This part closes the rear of a hydraulic cylinder and hangs it on the machine. Positions run back from its front face, on the bore axis, in mm.

- Tube: 38.1 bore, 45.95 outside, standing 4.4 deep in the front face. Its bore flares over the last 1.65; a 34.65 x 1.78 O-ring must seal in the honed part.
- Tie rods: four, 3/8-24 UNF, on a 41.4 square, entering 16 deep, 12.9 kN each.
- Machine eye: 19.05 wide, on a 12.7 pin 57.15 back, reaching 16 forward of it.
- Port: SAE J1926-1 size 10, 19.05 back, its axis square to the pin. Oil at 207 bar must reach a piston resting on the front face.

The pin brings 23.6 kN when the cylinder pushes and 13.1 kN when it pulls. There is 70 of room along the pin. We need 200 a year.

Pin, port and tube all meet in one block, so I mill it from 63.5 mm square C45 bar; 200 a year doesn't repay a casting pattern.

Two 12.7 mm lugs stand 19.25 mm apart, 0.2 mm wider than the eye. They taper from a broad root with 7.5 mm fillets. Beside the pin hole, 341 mm² remains, so the pull gives 38 MPa.

The tube's groove has an outer wall of 46 mm, which leaves 1.5 mm to the tie-rod threads. Its inner wall, 35.3 mm across, squeezes the O-ring by 21 %. A ledge 2.4 mm down holds the ring in the honed bore, past the flare.

The port is drilled 26 mm deep and meets a central well, 16 mm across, that opens under the piston. The tie-rod holes are blind, with 17 mm of full thread for the 16 mm that enters. The finish is black oxide.

The model, in CadQuery:

```python
"""Cap. z = 0 is the block's rear face: the front face, from which the brief measures, lies at z = 38.1, and the lugs point to -z."""

from math import cos, radians, sin, tan
import cadquery as cq

INCH = 25.4
EDGE = 0.4  # broken edges
LEAD = 0.5  # lead-in at bores, holes and spigots
DRILL_POINT = 140
TAP_RUN = 3  # pitches from the last full thread to the tap's tip: its lead, and half a pitch to spare
BORE = 1.5 * INCH
TIE_D, TIE_PITCH = 3 / 8 * INCH, INCH / 24
PORT_D, PORT_PITCH = 7 / 8 * INCH, INCH / 14
SQUARE = 2.5 * INCH
BAR_CORNER = 0.8
CAP_L = 1.5 * INCH
CAP_WELL_D, CAP_WELL_DEPTH = 16, 26  # leads the oil from the port to the piston
PIN_HOLE = 12.73
PIN_TO_END = 0.5 * INCH
CAP_PIN_BACK = 0.75 * INCH
LUG_L = CAP_PIN_BACK + PIN_TO_END
LUG_GAP = 0.75 * INCH + 0.2
LUG_T = 0.5 * INCH
LUG_TIP = 14.3
LUG_TAPER = 25
LUG_ROOT_R = 7.5
PORT_BACK = 0.75 * INCH  # from the face that takes the tube
PORT_SPOT_D, PORT_SPOT_DEPTH = 34, 0.8
PORT_SEAT_D, PORT_SEAT_DEPTH, PORT_SEAT_ANGLE = 23.95, 2.5, 15
PORT_FULL_THREAD = 16.7  # at least, below the spot face
PORT_TAP_DEPTH = PORT_SPOT_DEPTH + PORT_FULL_THREAD + TAP_RUN * PORT_PITCH
PORT_DRILL, PORT_DRILL_DEPTH = 20.5, 26  # it opens into the well
TUBE_SEAT_D = 46  # outer wall of the face groove
TUBE_SEAT_DEPTH = 4.4
CORD_ROOM = 1.4  # radial: 21 % squeeze
CORD_GROOVE_W = 2.4
SPIGOT_D = BORE - 2 * CORD_ROOM
LEDGE_D = BORE - 0.06  # a step in the face groove holds the O-ring in the honed bore, past the tube's lead-in
TIE_SQUARE = 41.4
TIE_FULL_THREAD, TIE_DRILL, TIE_DRILL_DEPTH = 17, 8.5, 22
TIE_TAP_DEPTH = TIE_FULL_THREAD + TAP_RUN * TIE_PITCH
TIE_POINTS = [(a * TIE_SQUARE / 2, b * TIE_SQUARE / 2) for a, b in ((1, 1), (-1, 1), (-1, -1), (1, -1))]


def outline(points, plane="XZ"):
    """A closed outline through the points; for a revolve about Z they are (radius, height)."""
    return cq.Workplane(plane).polyline(points).close()


def point_length(d):
    return d / 2 / tan(radians(DRILL_POINT / 2))


def through_hole(d, length, lead=LEAD):
    """Half section of a hole with a lead-in at both mouths."""
    r = d / 2
    return [(0, 0), (r + lead, 0), (r, lead), (r, length - lead), (r + lead, length), (0, length)]


def tube_groove(face, inward):
    """Half section of the face groove that locates the tube and holds its O-ring."""
    inner, ledge, outer = SPIGOT_D / 2, LEDGE_D / 2, TUBE_SEAT_D / 2
    points = [(inner - LEAD, 0), (inner, LEAD), (inner, CORD_GROOVE_W), (ledge, CORD_GROOVE_W), (ledge, TUBE_SEAT_DEPTH),
              (outer, TUBE_SEAT_DEPTH), (outer, EDGE), (outer + EDGE, 0)]
    return outline([(r, face + inward * depth) for r, depth in points])


def port(z):
    """Half section of an O-ring boss port in the +X face."""
    seat_end = PORT_SPOT_DEPTH + PORT_SEAT_DEPTH
    seat_r = PORT_SEAT_D / 2 - PORT_SEAT_DEPTH * tan(radians(PORT_SEAT_ANGLE))
    points = [(0, 0), (PORT_SPOT_D / 2, 0), (PORT_SPOT_D / 2, PORT_SPOT_DEPTH), (PORT_SEAT_D / 2, PORT_SPOT_DEPTH), (seat_r, seat_end),
              (PORT_D / 2, seat_end + seat_r - PORT_D / 2), (PORT_D / 2, PORT_TAP_DEPTH), (PORT_DRILL / 2, PORT_TAP_DEPTH),
              (PORT_DRILL / 2, PORT_DRILL_DEPTH), (0, PORT_DRILL_DEPTH + point_length(PORT_DRILL))]
    return outline([(SQUARE / 2 - depth, z + r) for r, depth in points])


port_z = CAP_L - PORT_BACK
lug_root = LUG_TIP / 2 + LUG_L * tan(radians(LUG_TAPER))
cap = (
    cq.Workplane("XY")
    .box(SQUARE, SQUARE, CAP_L, centered=(True, True, False))
    .edges("|Z").fillet(BAR_CORNER)
    .faces("|Z").edges().chamfer(EDGE)
)

# two tapered lugs
reach = SQUARE / 2 - 2 * EDGE
root_run = LUG_ROOT_R * tan(radians(90 - LUG_TAPER) / 2)  # from the sharp corner to the ends of the root radius
lug = (
    cq.Workplane("XZ", origin=(0, -LUG_GAP / 2, 0))
    .moveTo(0, 1)
    .lineTo(reach, 1)
    .lineTo(reach, 0)
    .lineTo(lug_root + root_run, 0)
    .tangentArcPoint(
        (lug_root - root_run * sin(radians(LUG_TAPER)), -root_run * cos(radians(LUG_TAPER))), relative=False
    )
    .lineTo(LUG_TIP / 2, -LUG_L)
    .lineTo(0, -LUG_L)
    .mirrorY()
    .extrude(LUG_T)
)
cap = cap.union(lug).union(lug.mirror("XZ"))
across = LUG_GAP + 2 * LUG_T
pin_hole = outline([(r, y - across / 2) for r, y in through_hole(PIN_HOLE, across, EDGE)], "XY").revolve(360, (0, 0, 0), (0, 1, 0))
cap = cap.cut(pin_hole.translate((0, 0, -CAP_PIN_BACK)))

# tube groove, oil well and port
cap = cap.cut(tube_groove(CAP_L, -1).revolve(360, (0, 0, 0), (0, 1, 0)))
r, floor = CAP_WELL_D / 2, CAP_L - CAP_WELL_DEPTH
well = outline([(0, CAP_L), (r + LEAD, CAP_L), (r, CAP_L - LEAD), (r, floor), (0, floor - point_length(CAP_WELL_D))])
cap = cap.cut(well.revolve(360, (0, 0, 0), (0, 1, 0)))
cap = cap.cut(port(port_z).revolve(360, (0, port_z, 0), (1, port_z, 0)))

# blind tapped holes for the tie rods
cap = (
    cap.copyWorkplane(cq.Workplane("XY", origin=(0, 0, CAP_L)))
    .pushPoints(TIE_POINTS)
    .cskHole(TIE_D, TIE_D + 2 * EDGE, 90, TIE_TAP_DEPTH)
    .pushPoints(TIE_POINTS)
    .hole(TIE_DRILL, TIE_DRILL_DEPTH)
)

result = cap
```
